Inside a balancing machine's welded headstock, the motor stands on a plate that swings to tension the belts. The belt wall holds one end of the plate's hinge; this part holds the other.

- Datum: the top of the headstock's base plate, in S235. The hinge axis lies 84 mm above it.
- The headstock's side wall is 27 mm from the axis.
- The hinge is a shoulder screw, its shoulder 11.96 mm across and 15 mm long. It passes through this part and a 2.5 mm washer into the edge of the motor plate, and must turn freely.
- The hole must be in line with a 12 mm hole in the belt wall, about 200 mm away.
- Load: up to 900 N across the screw, taken as the belts' whole pull.
- The plate swings 11 degrees up and 9 degrees down, only when belts are set.
- Quantity: 30 a year.

A flat upright, welded to the base plate, is enough to hold one end of a hinge that moves only when belts are changed. It is laser cut from S235, which welds well to the base.

The screw sets the thickness: 12 mm of lug and the 2.5 mm washer leave 0.5 mm of play on the 15 mm shoulder, so tightening the screw does not clamp the hinge.

The lug is 36 mm wide, which leaves 9 mm to the side wall. It rises 18 mm past the axis, where its corners are rounded by 10 mm. Even if the 900 N acted sideways along the lug's width, the foot would see 900 x 84 / (12 x 36² / 6) = 29 MPa. The hole's pressure is 900 / (12 x 12) = 6 MPa.

The hole is reamed to 12 mm before welding. A bar through it and the belt wall's hole then holds the lug in line while it is welded.

The model, in FreeCAD:

```python
"""Rocker lug. The origin lies on the hinge axis and y points up; the top of the base plate is at y = -84."""

import FreeCAD as App
import Part
from FreeCAD import Vector

BED_H = 450
AXIS_H = 765  # above the ways
AXIS_Z = BED_H + AXIS_H
HEAD_BASE = 25
HEAD_FLOOR = BED_H + HEAD_BASE
BELT_CENTRES = 546
MOTOR_Z = AXIS_Z - BELT_CENTRES
MOTOR_PLATE_T = 20
ROCKER_LUG = (36, 12)
SHOULDER_SCREW = (12, 15, 10, 16, 18, 9)  # diameter and length of shoulder, thread and head, ISO 7379
MOTOR_H = 100  # shaft height
ROCKER_Z = MOTOR_Z - MOTOR_H - MOTOR_PLATE_T / 2

(wide, t), foot = ROCKER_LUG, HEAD_FLOOR - ROCKER_Z

# welded in on a bar through its hole and the belt wall's
lug = Part.makeBox(wide, wide / 2 - foot, t, Vector(-wide / 2, foot, 0))
corners = [
    e for e in lug.Edges
    if abs(e.CenterOfMass.y - wide / 2) < 1e-4 and abs(e.CenterOfMass.z - t / 2) < 1e-4
]
lug = lug.makeFillet(10, corners)
lug = lug.cut(Part.makeCylinder(SHOULDER_SCREW[0] / 2, t))

result = lug
Part.show(result)
```
